To hold a tilting rotary table for mills still while it cuts, a thin 228 mm disc on each of three spindles is pressed against this fixed part with up to 27.7 kN, for 600 N m. From the ledge that it rests on, between a 252 mm oil chamber and a 300 mm bore, the disc's face starts 12.3 mm up and closes a gap of 0.3 mm; over the rim the brake cylinder clamps a strap plate with eight M8 screws on 280 mm, and on a radius of 121.5 mm the plate's four 11 mm leaves come 0.85 mm nearer in braking, each with a 10.5 by 3.3 mm screw head, while between them twenty 8 mm springs, 10.5 mm long, bear on the piston 14.4 mm up. It also holds a 130 by 160 by 12 mm oil seal; 150 a year.

Wear and flatness decide here, so the anvil is turned from 42CrMo4, nitrided, and ground on its face.

The plate is 12 mm thick. Its face is 2 mm lower inside 200 mm, so the disc bears only near its rim, at a mean radius of 107 mm. On that 9,400 mm² the push gives 27,700 / 9,400 = 3 N/mm².

The ledge supports the plate only from 126 mm outward, so the push bends it. A spigot 8 mm long thickens it to 20 mm there. The spigot also centres it in the oil chamber, carries an O-ring and holds the shaft seal.

A ring 1.5 mm deep gives the leaves room for their 0.85 mm. Four pockets 5 mm deep take the screw heads, which need 3.3 + 0.85 = 4.15 mm. Only 2.4 mm lie between face and piston at the springs, so each stands in a seat 8.1 mm deep.

The part in build123d (millimetres):

```python
"""Brake anvil. The brake's fixed face, and the wall between it and the gear chamber."""

from math import cos, radians, sin
from build123d import *

WIDE_SLIP = 0.08  # clearance of the large pilots that an O-ring seals
BREAK = 0.5
WASHER_T = 1.6
ANVIL_U = 148
BRAKE_U = 160
CHAMBER_D = 252
CYLINDER_D = 300
CYLINDER_CIRCLE = 280
STRAPS = 4
STRAP_R = 121.5
STRAP_T = 0.76
STRAP_RELIEF, STRAP_POCKET = (244, 14, 1.5), (12, 5)  # in the anvil: a ring for the leaves, and pockets for the screws' heads
CYLINDER_U = BRAKE_U + STRAP_T
RIM_U = CYLINDER_U + WASHER_T  # the piston's face outside the disc
SPRING_ROW, SPRING_STEP = 5, 6  # return springs between two leaves, and the degrees from one to the next
SPRING_SEAT = 8.5
SPRING_ROOM = 10.5
SPRING_U = RIM_U - SPRING_ROOM
GROOVE_W = 4
GROOVE_DEEP = 2.4
THIN_W = 2.7
THIN_DEEP = 1.5
PAD_BORE = 200
HUB_SEAL = (130, 160, 12)
ANVIL_SPIGOT, ANVIL_BORE, ANVIL_RELIEF, ANVIL_RING_U = 8, 146, 2, 144
ANVIL_T = BRAKE_U - ANVIL_U
CLEAR = {3: 3.4, 4: 4.5, 5: 5.5, 6: 6.6, 8: 9, 10: 11, 12: 13.5, 16: 17.5}
ON_BASE = (Align.CENTER, Align.CENTER, Align.MIN)
UNDER = (Align.CENTER, Align.CENTER, Align.MAX)


def polar(r, angle):
    return r * cos(radians(angle)), r * sin(radians(angle))


def circle(d, count, z=0, start=0):
    return [Pos(*polar(d / 2, start + 360 * k / count), z) for k in range(count)]


def raised(places, by):
    return [p * Pos(0, 0, by) for p in places]


CYLINDER_HOLES = circle(CYLINDER_CIRCLE, 8, 0, 22.5)
STRAP_HOLES = circle(2 * STRAP_R, STRAPS)
SPRING_HOLES = [p for k in range(SPRING_ROW) for p in circle(2 * STRAP_R, STRAPS, 0, 180 / STRAPS + (k - (SPRING_ROW - 1) / 2) * SPRING_STEP)]


def turned(*points, mode=Mode.ADD):
    """A profile of (radius, z), revolved about z; a third number chamfers that corner."""
    with BuildSketch(Plane.XZ) as profile:
        Polygon(*(p[:2] for p in points), align=None)
        for r, z, size in (p for p in points if len(p) > 2 and p[2]):
            chamfer(profile.vertices().sort_by_distance((r, z))[0], size)
    revolve(profile.sketch, Axis.Z, mode=mode)


def ring(bore, outside, z0, z1, mode=Mode.ADD, edge=0):
    turned((bore / 2, z0, edge), (outside / 2, z0, edge), (outside / 2, z1, edge), (bore / 2, z1, edge), mode=mode)


def o_ring_groove(d, z, inside=False, width=GROOVE_W, deep=GROOVE_DEEP):
    ring(*((d - 1, d + 2 * deep) if inside else (d - 2 * deep, d + 1)), z - width / 2, z + width / 2, Mode.SUBTRACT)


def boss(places, d, height, mode=Mode.ADD):
    with Locations(*places):
        Cylinder(d / 2, height, align=ON_BASE, mode=mode)


def drill(places, d, depth):
    with Locations(*places):
        Cylinder(d / 2, depth, align=UNDER, mode=Mode.SUBTRACT)


def anvil_blank():
    bore, seat, spigot, rim, pad = ANVIL_BORE / 2, HUB_SEAL[1] / 2, (CHAMBER_D - WIDE_SLIP) / 2, CYLINDER_D / 2 - 0.25, PAD_BORE / 2
    shelf, web = HUB_SEAL[2] - ANVIL_SPIGOT, ANVIL_T - ANVIL_RELIEF
    with BuildPart() as anvil:
        turned((seat, -ANVIL_SPIGOT, 1), (spigot, -ANVIL_SPIGOT, BREAK), (spigot, 0), (rim, 0, 1), (rim, ANVIL_T, 1), (pad, ANVIL_T), (pad - ANVIL_RELIEF, web),
               (bore, web, BREAK), (bore, shelf, BREAK), (seat, shelf))
        o_ring_groove(CHAMBER_D, ANVIL_RING_U - ANVIL_U, width=THIN_W, deep=THIN_DEEP)
    return anvil.part


mean, width, deep = STRAP_RELIEF
with BuildPart() as anvil:
    add(anvil_blank())
    boss(CYLINDER_HOLES, CLEAR[8], ANVIL_T, Mode.SUBTRACT)
    ring(mean - width, mean + width, ANVIL_T - deep, ANVIL_T, Mode.SUBTRACT)
    drill(raised(STRAP_HOLES, ANVIL_T), *STRAP_POCKET)
    drill(raised(SPRING_HOLES, ANVIL_T), SPRING_SEAT, BRAKE_U - SPRING_U)

result = anvil.part
```
